Front and rear of a toy-sized robot car are closed by the same upright wall. It holds the upper deck off the floor and shows the lights.

From the wall's centre, y across and z up:
- Floor and deck, each 3 thick, have facing sides at z = ±19.25. Each has M3 holes at y = ±33 and tab holes 5.4 wide and 5.5 deep at y = ±24.5.
- A lamp board, 74 by 24, is screwed behind: M3 at (±33, ±8). Two LED clusters, 12 by 10.6, shine forward at y = ±22.5. Solder pins stand out of its face at z = −5.7, from y = −9.5 to 9.5.
- Motors stand outside y = ±45. Each motor's lead passes the wall near y = ±42, at z = −6 to 0.
- Load: 25 N down at each upper corner.

4,000 a year; no glue; it should look like a car's grille.

Both plates are screwed to this wall's edges, so it has to hold nuts. In 5 mm acrylic, cut by laser, four T-slots take M3 nuts at y = ±33, and four tabs, 5 wide, locate floor and deck. The 25 N at a corner is nothing for such a short wall.

Top and bottom edges are 84 wide, 3 mm inside the motors. At mid-height the wall narrows to 74, and the motor leads pass through that waist.

Two windows, 13.5 by 13, clear the LED clusters by at least 0.7 mm a side. Between them three slots, 27 by 3.6, give the look of a grille. The lowest lies at z = −5.7, where the lamp board's solder pins need room, so the board can sit flat against the wall.

The lamp board's holes are 3.6. Almost 4 mm of web remains between them and the ends of the T-slots.

The model, in CadQuery:

```python
"""Grille, drawn flat about the wall's centre: x runs across (the brief's y), y runs up (its z), and the lamp board lies against the face at z = 0."""

import math
import cadquery as cq

SHEET = 3                         # plates that lie flat
UPRIGHT = 5                       # plates that stand and trap nuts
GRILLE_H = 38.5
TAB = 5
NUT_AF, NUT_H = 5.5, 2.4
NUT_SEAT = 2.1                    # from the plate's edge to the nut
NUT_POCKET = (NUT_AF + 0.3, NUT_H + 0.3)
T_SLOT, T_SLOT_R = (3.2, 5.5), 0.4
GRILLE_SIDE = [(15, 14.75), (18.5, GRILLE_H / 2), (42, GRILLE_H / 2), (42, 15), (37, 10)]
GRILLE_SCREW_Y, GRILLE_TAB_Y = 33, 24.5
GRILLE_SLOT, GRILLE_SLOT_PITCH = (27, 3.6), 5.7
LAMP_Y, LAMP_WINDOW = 22.5, (13.5, 13)
LAMP_SCREW_Z, LAMP_HOLE = 8, 3.6
LAMP_HOLES = [(x, y) for x in (-GRILLE_SCREW_Y, GRILLE_SCREW_Y) for y in (-LAMP_SCREW_Z, LAMP_SCREW_Z)]
SIDES = (1, -1)


def both_sides(half):
    """A whole outline from its half on the +y side."""
    return half + [(x, -y) for x, y in reversed(half) if y]


def backward(points):
    return [(-x, y) for x, y in reversed(points)]


def round_corners(body, points, radius):
    def at_corner(edge):
        c = edge.Center()
        return any(math.dist((abs(c.x), abs(c.y)), (abs(x), abs(y))) < 0.01 for x, y in points)

    return body.edges("|Z").filter(at_corner).fillet(radius)


def t_slot():
    """Slot and nut pocket in an upright; the screw enters at the origin and runs toward -y."""
    pocket = (
        cq.Workplane("XY")
        .center(0, -NUT_SEAT - NUT_POCKET[1] / 2)
        .rect(*NUT_POCKET)
        .extrude(UPRIGHT)
    )
    slot = cq.Workplane("XY").center(0, -T_SLOT[1] / 2).rect(*T_SLOT).extrude(UPRIGHT).union(pocket)
    corners = [(T_SLOT[0] / 2, T_SLOT[1]), (NUT_POCKET[0] / 2, NUT_SEAT + NUT_POCKET[1])]
    return round_corners(slot, corners, T_SLOT_R)


right = both_sides(GRILLE_SIDE)
plate = cq.Workplane("XY").polyline(right + backward(right)).close().extrude(UPRIGHT)
plate = round_corners(plate, GRILLE_SIDE[2:], 1.5)

tabs = (
    cq.Workplane("XY")
    .rarray(2 * GRILLE_TAB_Y, GRILLE_H + SHEET, 2, 2)
    .rect(TAB, SHEET)
    .extrude(UPRIGHT)
)
plate = plate.union(tabs)

for s in SIDES:
    slot = t_slot().translate((s * GRILLE_SCREW_Y, GRILLE_H / 2, 0))
    plate = plate.cut(slot).cut(slot.rotate((0, 0, 0), (0, 0, 1), 180))

windows = (
    cq.Sketch()
    .push([(s * LAMP_Y, 0) for s in SIDES])
    .rect(*LAMP_WINDOW)
    .reset()
    .vertices()
    .fillet(0.5)
)
result = (
    plate.faces(">Z")
    .workplane(origin=(0, 0, 0))
    .rarray(1, GRILLE_SLOT_PITCH, 1, 3)
    .slot2D(*GRILLE_SLOT)
    .cutThruAll()
    .placeSketch(windows)
    .cutThruAll()
    .pushPoints(LAMP_HOLES)
    .circle(LAMP_HOLE / 2)
    .cutThruAll()
)
```
